Sheet-metal hand shears have two jaws that cross at a bolt. This is the jaw that turns on the bolt; the bolt is fixed in the other one.

Measure from the bolt axis and the cutting plane, with y positive toward this jaw's drive pin.

- Bolt journal: 7.95 mm, round for 6 mm from the jaw's outer face. The bolt head bears on that face, 6.5 mm from the cutting plane.
- Drive pin: 4.88 mm, 51.5 mm behind the bolt at y = 12. It sits in a handle channel 7.4 mm wide, centred on the cutting plane.
- Opening stop: the front end of the handle's back, a wall 2 mm thick. With the jaws shut it stands 48.5 mm behind the bolt, from y = 24 to 26. As they open, the handle turns 7 degrees about the drive pin and this end meets the shank.
- Mating edge when shut: from 20 mm ahead at y = -1.6 to 56 mm ahead at y = 13.9.
- The jaw swings 17 degrees against the other. The edges must stay in contact where they cross.
- It carries 1,630 N at the pin with 1,460 N at the tip, in rain and grit.
- The edge needs 50 HRC or more, and the sheet must be able to curve round the blade.

Quantity: 100,000 a year.

Since this jaw does the turning, its bore is reamed round to 8 mm, 0.05 mm over the journal.

The blade must be slim for curves yet carry 1,460 N at its tip. I let it widen and thicken toward the throat, from about 3 mm thick at the tip to 6.5 mm. Bending then stays near 730 MPa along the blade: at mid-length, 1,460 × 22 / (6.1 × 6.6²/6). Toughened 42CrMo4 takes that, but the throat is a notch and needs a test. Forging gives the taper and the step in the shank in one piece, with 5 degrees of draft.

The edge is induction hardened to 56 HRC and ground with a 75-degree wedge. It ends about 0.8 mm past its partner at the tip. From 25 mm ahead of the bolt the blade leans over the cutting plane, reaching 0.04 mm at the tip, so the edges press on each other. The shank is 7.2 mm thick, for a running fit in the channel.

The model, in CadQuery:

```python
"""Upper jaw."""

from math import asin, atan2, copysign, cos, degrees, radians, sin, tan
import cadquery as cq


def turned(vector, angle):
    """A vector turned about Z, in degrees."""
    a = radians(angle)
    return cq.Vector(vector.x * cos(a) - vector.y * sin(a), vector.x * sin(a) + vector.y * cos(a))


PIVOT_X = 22  # centre bolt to handle pivot
LINK = cq.Vector(29.5, 12)  # link screw, from the handle pivot
EYE = LINK + cq.Vector(PIVOT_X, 0)  # the same screw, from the centre bolt
HANDLE_OPEN = 15.5  # degrees, each handle
LINK_OPEN = turned(LINK, HANDLE_OPEN)
JAW_OPEN = degrees(asin(LINK_OPEN.y / EYE.Length) - atan2(EYE.y, EYE.x))
BOLT_BORE = 8
SCREW_BORE = 5
CHANNEL = 3.7
BACK = cq.Vector(26.5, 21.5)  # where the handle's back begins, from the handle pivot
JAW_T, DRAFT, JAW_ROUND = 6.5, 5, 1.2
SHANK_T = 2 * CHANNEL - 0.2  # coined, a running fit in the handle
BLADE_SET, SET_X, TIP_X = 0.04, -25, -56  # each blade leans over the cutting plane toward its tip, so that the edges press where they cross
SET_SLOPE = BLADE_SET / (SET_X - TIP_X)
CRANK_X, CRANK_RUN = 12.5, 8  # the shank steps onto the cutting plane
EYE_R, WEDGE = 7.5, 75  # the shank's end; the angle behind the cutting edge
HEEL, SHOULDER = [EYE + turned(cq.Vector(BACK.x - LINK.x, y), HANDLE_OPEN - JAW_OPEN) for y in (9.5, 16)]  # the opening stop
SHANK = [
    (7, -13.7, 11), (11, -1, 20), (13.8, 13.2, 8), (29, 11.5, 20), (50, EYE.y - EYE_R, 9),
    (EYE.x + EYE_R, EYE.y - EYE_R, EYE_R), (EYE.x + EYE_R, HEEL.y, EYE_R - 1),
    (HEEL.x, HEEL.y, 1.5), (SHOULDER.x, SHOULDER.y, 1.9), (26, 27.3, 60)]
UPPER_BLADE = [  # as forged: on from the shank, through the throat and round the tip
    (3, 19.3, 40), (-14.6, 0.2, 4), (-24, 7, 15), (-40, 13.3, 70), (TIP_X, 15.7, 2), (TIP_X, 10.2, 2), (-35, 2.4, 100), (-8, -15.3, 14)]
UPPER_EDGE = [(-17, 2.8, 0), (-40, 12.3, 90), (-60, 15.3, 0)]  # as ground, run out at both ends
JAW_SIDE = [(-62, 2, 0), (-35, JAW_T, 90), (CRANK_X, JAW_T, 8), (CRANK_X + CRANK_RUN, SHANK_T / 2, 8), (65, SHANK_T / 2, 0)]


def outline(line, corners, inset=0):
    """A closed line through corners (x, y, radius); inset moves the sides of a counterclockwise one inward."""
    points = [cq.Vector(x, y) for x, y, _ in corners]
    for i, (_, _, radius) in enumerate(corners):
        before = (points[i] - points[i - 1]).normalized()
        after = (points[(i + 1) % len(points)] - points[i]).normalized()
        half_turn = atan2(before.cross(after).z, before.dot(after)) / 2
        inward = (after - before).normalized()
        shift = inset * copysign(1, half_turn)
        corner = points[i] + inward * (shift / cos(half_turn))
        r = radius - shift if radius else 0
        setback = r * tan(abs(half_turn))
        start = corner - before * setback
        line = line.lineTo(start.x, start.y) if i else line.moveTo(start.x, start.y)
        if r:
            middle = corner + inward * (r / cos(half_turn) - r)
            line = line.threePointArc(middle, corner + after * setback)
    return line.close()


def drafted(corners, height, angle, base=0):
    """A prism whose walls lean in from the XY plane."""
    lean = copysign(tan(radians(angle)), angle * height)
    sections = [
        outline(cq.Workplane("XY", origin=(0, 0, z)), corners, z * lean).val()
        for z in (base, base + height)]
    return cq.Workplane(obj=cq.Solid.makeLoft(sections, True))


def jaw_forging(blade):
    """A forged jaw with its cutting face ground, before the bevel and the holes."""
    plan = SHANK + blade
    below = (
        cq.Workplane("XZ")
        .polyline([(SET_X, 0), (-62, -SET_SLOPE * (SET_X + 62)), (-62, -SHANK_T), (CRANK_X + 2 * CRANK_RUN, -SHANK_T), (CRANK_X, 0)])
        .close()
        .extrude(40, both=True)
    )
    underside = drafted(plan, -SHANK_T / 2, DRAFT).faces("<Z").edges().fillet(JAW_ROUND).cut(below)
    side = outline(cq.Workplane("XZ"), [*JAW_SIDE, (65, -1, 0), (-62, -1, 0)]).extrude(40, both=True)
    return (
        drafted(plan, JAW_T + 1, DRAFT)
        .intersect(side)
        .faces().filter(lambda f: f.normalAt().z > 0.5)
        .edges("(not |Y) or <X or >X")  # the rim, without the lines across the top
        .fillet(JAW_ROUND)
        .union(underside)
    )


def finished_jaw(blade, edge):
    bevel = drafted([(-20, 20, 0), (edge[-1][0], 30, 0), *reversed(edge)], JAW_T + 2, WEDGE - 90, base=-1)
    return (
        jaw_forging(blade)
        .cut(bevel)
        .copyWorkplane(cq.Workplane("XY", origin=(0, 0, JAW_T + 1)))
        .pushPoints([(EYE.x, EYE.y)])
        .hole(SCREW_BORE)
    )


result = finished_jaw(UPPER_BLADE, UPPER_EDGE).pushPoints([(0, 0)]).hole(BOLT_BORE)
```
